- Ties the tops of two front posts and steadies the upper edge of a sheet-metal front skin. Twenty are wanted a year, one per machine.
- It must come out by hand: the crane lowers a chamber whose front flange passes through the rail's place.
- Datum: left post's inner face. The right post's is at 2132 mm.
- A steel cleat, 10 mm thick, stands out from each post under the rail. Each has an M8 thread 34 mm from its post, in the middle of the post's 40 mm depth. Only the space above is open to a tool.
- Three M6 studs on the skin point rearward at 457, 1067 and 1677 mm, 30 mm above the cleats. They reach 50 mm behind the rail's front face and take nuts 6 mm high.
- Room: 63 mm above the cleats, below the roof.
- Load: at worst the whole skin, about 26 kg.
- Indoors.

Because the chamber comes down where this rail sits, it is bolted in after the chamber instead of being welded with the frame.

- **Stock:** S235 tube, 40 mm deep and 60 mm high with 3 mm walls, sawn, drilled and powder coated. At 541 mm² × 2128 mm × 7.85 × 10⁻⁶ = 9 kg, one fitter can lift it.
- **Length:** 2128 mm, which leaves 2 mm at each post so that it drops in freely.
- **Cleat screws:** 32 mm from each end, a 9 mm hole passes the M8 screw through the lower wall. Above it, a 16 mm hole lets the 13 mm head and the key in. The head clamps only the lower wall, so the tube is not squashed.
- **Skin studs:** three 8.5 mm holes run front to back, with 1.25 mm of play round each stud. The 40 mm depth leaves 10 mm of stud for the nut.

CAD program (OpenSCAD, mm):

```openscad
// Top front rail. Its left end lies on z = 0, 2 mm from the left post's inner face; z runs to the right, x rearward and y up.
// The places of posts and studs, and start and end, are counted from the cabinet's left side, 63 mm to the left of that face.

$fn = 96;

RIGHT = [0, 90, 0];  // turns that point z along the way a face looks; on this rail RIGHT is along x, which is rearward in the cabinet, and REAR along y, which is up
REAR = [-90, 0, 0];
CLEAR_M8 = 9;  // clearance hole
POST = 60;
SLIM = 40;
TUBE_WALL = 3;
STUD_HOLE = 8.5;
TUCK = 3;  // the front frame stands in from the skins' edges
DIVIDE_X = 2225;  // middle of the right post
LONG_BAY = [POST, DIVIDE_X - POST / 2];
RAIL_PLAY = 2;
CLEAT_SCREW = 34;
CLEAT_KEY_HOLE = 16;
SKIN_STUD_XS = [520, 1130, 1740];
eps = 0.1;

// Holes into the face that looks along way.
module drill(mouths, d, depth, way) {
    for (mouth = mouths)
        translate(mouth)
            rotate(way)
                translate([0, 0, -depth - eps])
                    cylinder(d = d, h = depth + 2 * eps);
}

module rounded_rectangle(wide, high, r) {
    offset(r = r)
        square([wide - 2 * r, high - 2 * r], center = true);
}

// A cold-formed hollow section along z.
module box_tube(wide, high, wall, length) {
    linear_extrude(height = length)
        difference() {
            rounded_rectangle(wide, high, 2 * wall);
            rounded_rectangle(wide - 2 * wall, high - 2 * wall, wall);
        }
}

module front_rail(start, end, studs) {
    difference() {
        box_tube(SLIM, POST, TUBE_WALL, end - start);
        drill([for (x = studs) [SLIM / 2, 0, x - start]], STUD_HOLE, SLIM, RIGHT);
    }
}

start = POST + TUCK + RAIL_PLAY;
end = LONG_BAY[1] - RAIL_PLAY;
inset = CLEAT_SCREW - RAIL_PLAY;
cleat_screws = [for (z = [inset, end - start - inset]) [0, POST / 2, z]];

difference() {
    front_rail(start, end, SKIN_STUD_XS);
    drill(cleat_screws, CLEAR_M8, POST, REAR);
    drill(cleat_screws, CLEAT_KEY_HOLE, TUBE_WALL, REAR);  // the screw's head passes the upper wall
}
```
